Under a small quadcopter hangs a battery of 28 g, 17 wide, 14 high and 60 long (mm), lengthwise along y. It's swapped by hand after every flight. Design what holds it.

- Datum: the centre of the frame's flat underside, z up.
- The frame is a plate with a window on each side for the motor plugs, with corners at (±1.5, ±15.9), (±12.9, ±8.4), (±17.8, ±3.6) and (±14.4, 0). Struts 2 wide run along the outside of the edges between the first two corners.
- Four M2 screws come down at (±18.03, 0) and (0, ±18.03), with tips at z -3.2. Their nuts, 4 across flats and 1.6 high, clamp this piece to the frame and must not turn while the screws are driven from above.
- The battery must never touch a screw tip.
- Motor plugs come down to z -0.4 at (±13.7, ±4.4), and are pulled out downward. Their leads loop beneath, at x ±14, y ±7 to ±15, down to z -3.9.
- In a full-throttle climb the battery pulls down with 2.0 N.
- No loose pieces to lose; dry outdoor use.
- Yearly need: 5,000.

A strap that can't be lost has to be part of the holder, so it is one TPU moulding, made flat. Two loops fold down at the ends, and the battery slides through both. The path round the pack is about a quarter longer than the loop, so the stretch pulls the pack up. Four loop legs of 1.9 × 1.4 mm carry the 2.0 N at 0.2 MPa. The stretch loads them far more, with about 3 to 6 MPa by the grade of TPU, which breaks at over 30 MPa.

The sheet is 1.4 mm thick, which leaves the nuts their full thread. A spine and four pads stand 2.6 mm below it and keep the battery 0.8 mm off the screw tips. The spine forks round the front and rear nuts with part of a 4.05 mm hexagon; half a hexagon keeps each side nut from turning.

Two windows let the plugs out downward. All raised features are on one face, so the whole impression lies in one mould half, under a flat lid.

The model, in build123d:

```python
"""Battery holder. Moulded flat; the two loops fold down round the battery and pull it onto its seat, clear of nuts and screws. Half a hexagon or a little less keeps each nut from turning.
The model's z = 0 is the sheet's underside, 1.4 below the frame's; the height constants count from the battery's top."""

import math
from build123d import *

STACK_PITCH = 25.5  # M2 whoop board pattern, turned 45 degrees
STACK_R = STACK_PITCH / math.sqrt(2)
STACK_HOLE = 2.1
STACK_SCREW_L = 12
NUT_FLATS, NUT_H = 4, 1.6
GROMMET_END = 2.6
BOARD_T = 0.8
PLATE_T, HOLDER_T, FOOT_T = 2, 1.4, 0.8
TIP_CLEAR = 0.8  # from the screws' tips to the battery
CANOPY_Z = TIP_CLEAR + STACK_SCREW_L - FOOT_T
BOARD_Z = CANOPY_Z - GROMMET_END - BOARD_T
PLATE_TOP = BOARD_Z - GROMMET_END
PLATE_Z = PLATE_TOP - PLATE_T
HOLDER_Z = PLATE_Z - HOLDER_T
BOARD_SCREWS, CANOPY_SCREWS = [(0, -STACK_R), (0, STACK_R)], [(STACK_R, 0), (-STACK_R, 0)]  # front and rear, then the two at the sides
STACK = BOARD_SCREWS + CANOPY_SCREWS
QUARTERS = [(-1, -1), (1, -1), (1, 1), (-1, 1)]
CENTRE_WINDOW = [(1.5, 15.9, 1), (12.9, 8.4, 1), (17.8, 3.6, 0.9), (14.4, 0, 1.5)]
HOLDER_EDGE = [(8.8, 31.8, 2.6), (8.8, 14.8, 1), (13.2, 10.6, 4), (20.9, 4.4, 2), (21.7, 0, 3)]
HOLDER_LOOP = [(6.9, 29.6, 0.8), (6.9, 16.3, 0.6), (3.2, 18.8, 1), (0, 22, 2.8)]  # takes a 17 x 14 battery, stretched
HOLDER_RELIEF = 0.3  # its windows are wider than the plate's, for the motors' leads
SEAT_SPINE = [(2.6, 17.4, 0.2), (2.6, 15.6, 0.2), (1, 15.6, 1.3)]  # the battery lies on a spine, forked at both nuts
SEAT_PAD = [(6, 16.4, 0.6), (8.5, 14.7, 0.6), (8.5, 11.9, 0.6), (6, 13.5, 0.6)]  # and on four pads under the plate's struts
NUT_POCKET, KEEPER_T = NUT_FLATS + 0.05, 0.9


def flipped(corners, sx, sy):
    return [(sx * x, sy * y, *rest) for x, y, *rest in corners]


def both_sides(corners, sx=-1, sy=1):
    """Half an outline, followed by its mirror image."""
    return [*corners, *(c for c in flipped(corners, sx, sy)[::-1] if c not in corners)]


def rounded(corners):
    """The face inside a ring of corners (x, y, radius), running anticlockwise."""
    if sum(a[0] * b[1] - b[0] * a[1] for a, b in zip(corners, corners[1:] + corners[:1])) < 0:
        corners = corners[::-1]
    face = Face(Wire.make_polygon([c[:2] for c in corners]))
    for x, y, r in corners:
        if r:
            face = face.fillet_2d(r, [min(face.vertices(), key=lambda v: math.hypot(v.X - x, v.Y - y))])
    return face


def all_round(quarter):
    return both_sides(both_sides(quarter, 1, -1))


CENTRE_WINDOWS = [flipped(both_sides(CENTRE_WINDOW, 1, -1), side, 1) for side in (1, -1)]

with BuildPart() as holder:
    with BuildSketch():
        add(rounded(all_round(HOLDER_EDGE)))
        add([rounded(flipped(both_sides(HOLDER_LOOP), 1, sy)) for sy in (1, -1)], mode=Mode.SUBTRACT)
        add([Face(rounded(window).outer_wire().offset_2d(HOLDER_RELIEF)) for window in CENTRE_WINDOWS], mode=Mode.SUBTRACT)
        with Locations(*STACK):
            Circle(STACK_HOLE / 2, mode=Mode.SUBTRACT)
    extrude(amount=HOLDER_T)
    with BuildSketch():
        add(rounded(all_round(SEAT_SPINE)))
        add([rounded(flipped(SEAT_PAD, sx, sy)) for sx, sy in QUARTERS])
        with Locations(*BOARD_SCREWS):
            RegularPolygon(NUT_POCKET / 2, 6, major_radius=False, mode=Mode.SUBTRACT)
    extrude(amount=-HOLDER_Z)
    with BuildSketch():
        with Locations(*CANOPY_SCREWS):
            RegularPolygon(NUT_POCKET / 2 + KEEPER_T, 6, major_radius=False, rotation=90)
            RegularPolygon(NUT_POCKET / 2, 6, major_radius=False, rotation=90, mode=Mode.SUBTRACT)
        Rectangle(2 * STACK_R, 4 * NUT_FLATS, mode=Mode.SUBTRACT)
    extrude(amount=-NUT_H)

result = holder.part
```
